A welding torch's cable runs through the hollow last axis of a robot's wrist. Round that way lies a room with bevel gears in grease. Design the wall between the two.

Datum is the wall's lower end. From 0 to 12 mm it is held in a 45 mm bore in the steel tool flange, on a shoulder with a 40 mm opening. From 13 to 70 mm a 46 mm bore spins round it at up to 3,150 rpm. A lip seal for a 45 mm shaft sits from 77 to 81 mm, with its lip at 78 mm, and keeps the grease in. The upper end may reach 90 mm.

The cable, 24 mm thick with a 4 mm lead beside it, enters from above and rubs at the mouth; a plastic edge bush for a 39 mm bore is available. The wall turns with the flange at up to 630°/s. 400 robots a year.

If this seal leaks, grease reaches the torch cable, so the track under the lip comes first. I take C45 tube, turned, hardened where the seal runs and ground outside.

Grinding also serves the gap: at 45.05 mm outside, the wall stays only about 0.5 mm from the spinning bore and must be round and straight. The same diameter is 0.05 mm larger than the flange's bore, so the tube is simply pressed in. Both parts are steel, so heat from welding doesn't loosen the fit.

The bore is 39 mm, to take the edge bush on which the cable slides. That leaves a wall of 3 mm.

The tube is 85 mm long. Its upper end tapers over 4.7 mm, by 1.7 mm in radius, so that the lip isn't cut when the flange is pushed in. The taper starts at 80.3 mm, just beyond the lip's track at 78 mm.

CAD program (CadQuery, mm):

```python
"""J6 guide tube."""

import cadquery as cq

LEAD_IN = 0.5
J6_REDUCER_OUT_Z = 12
J6_SEAL = (45, 52, 4)
TUBE_PRESS = 0.05
J6_SEAT = 78
J6_TUBE, J6_TUBE_TOP, J6_TUBE_SINK = (J6_SEAL[0], 39), 10, 5  # the last: how far it reaches below the joint of reducer and tool flange; the flange's bore holds 12 of its length
SEAL_LEAD_IN = (1.7, 4.7)  # on a tube's end, for the seal's lip (DIN 3760)
J6_FACE = J6_SEAT + J6_REDUCER_OUT_Z


def turned(profile):
    """A solid of revolution about Z; profile: (radius, height)."""
    return cq.Workplane("XZ").polyline(profile).close().revolve(360, (0, 0, 0), (0, 1, 0))


def guide_tube(sizes, length):
    """Profile of a tube that keeps the cables off a spinning bore: the end at z = 0 is pressed in, and a seal runs on the other."""
    r, bore, (less, along) = (sizes[0] + TUBE_PRESS) / 2, sizes[1] / 2, SEAL_LEAD_IN
    return [(bore + 0.3, 0), (r - LEAD_IN, 0), (r, LEAD_IN), (r, length - along), (max(r - less, bore + 1), length), (bore + LEAD_IN, length),
            (bore, length - LEAD_IN), (bore, 0.3)]


J6_TUBE_FOOT = J6_FACE + J6_TUBE_SINK
J6_GUIDE_TUBE = guide_tube(J6_TUBE, J6_TUBE_FOOT - J6_TUBE_TOP)

result = turned(J6_GUIDE_TUBE)
```
